In a servo-driven gripper, a connecting rod swings through about 60 degrees on a pin at the end of a crank arm, and this part is the surface it turns on. The rod is 5 mm thick with a 4.6 mm eye, and its middle plane lies 7.5 mm from the arm's face, which ends in an 8 mm round about an M3 thread; a 7 mm washer under the screw's head closes the far end, and a plate passes 5.4 mm from the pin's centre. A jam pulls the rod with 214 N; 200 parts are needed a year, and nobody will oil them.

The pull acts 7.5 mm out from the arm, so the pin is a short cantilever. A bare M3 screw would bend, and its thread would cut the eye. I put a sleeve over the screw and clamp it against the arm.

The journal is 4.5 mm across and 5.4 mm long, which gives the rod 0.1 mm in its eye and 0.2 mm on each side. Behind it a collar 4.8 mm long sets the rod in its plane. The collar is 7.5 mm across to give the sleeve a broad foot: the moment is 214 N x 7.5 mm = 1.6 N m, and it takes a clamping force of about 430 N to stop the sleeve tipping over its edge. At the end of the collar the lever is only 2.7 mm, and the sleeve sees about 83 MPa.

Brass C360 turns cleanly in one chucking and runs dry against plastic. The 3.1 mm bore passes the screw.

CAD program (build123d, mm):

```python
"""Crank sleeve. Its collar stands on the crank arm and sets the connecting rod's middle plane 7.5 mm from the arm's face."""

from build123d import *

SERVO_TOP_H = 12.5
EAR_T = 3
SERVO_BOSS_H = 2.5
SPLINE_L = 4
SERVO_SEAT_X = -28.5
SERVO_FACE = SERVO_TOP_H - EAR_T
SPLINE_TOP = SERVO_FACE + SERVO_BOSS_H + SPLINE_L
CRANK_WEB = 2
CRANK_RECESS = 3
CRANK_FACE_X = SERVO_SEAT_X + SPLINE_TOP + CRANK_WEB + CRANK_RECESS
CONROD_T = 5
CONROD_PLAY = 0.2
SLEEVE_D, SLEEVE_BORE, SLEEVE_CHAMFER = 4.5, 3.1, 0.2
CRANK_COLLAR_D = 7.5
CONROD_GAP = CONROD_T + 2 * CONROD_PLAY
CRANK_COLLAR_L = -CRANK_FACE_X - CONROD_GAP / 2
CRANK_SLEEVE_L = CRANK_COLLAR_L + CONROD_GAP
UP = (Align.CENTER, Align.CENTER, Align.MIN)
length = CRANK_SLEEVE_L
flange_d = CRANK_COLLAR_D
flange_t = CRANK_COLLAR_L

with BuildPart() as sleeve:
    Cylinder(SLEEVE_D / 2, length, align=UP)
    chamfer(sleeve.edges().sort_by(Axis.Z)[-1], SLEEVE_CHAMFER)
    Cylinder(flange_d / 2, flange_t, align=UP)
    Hole(SLEEVE_BORE / 2)

result = sleeve.part
```
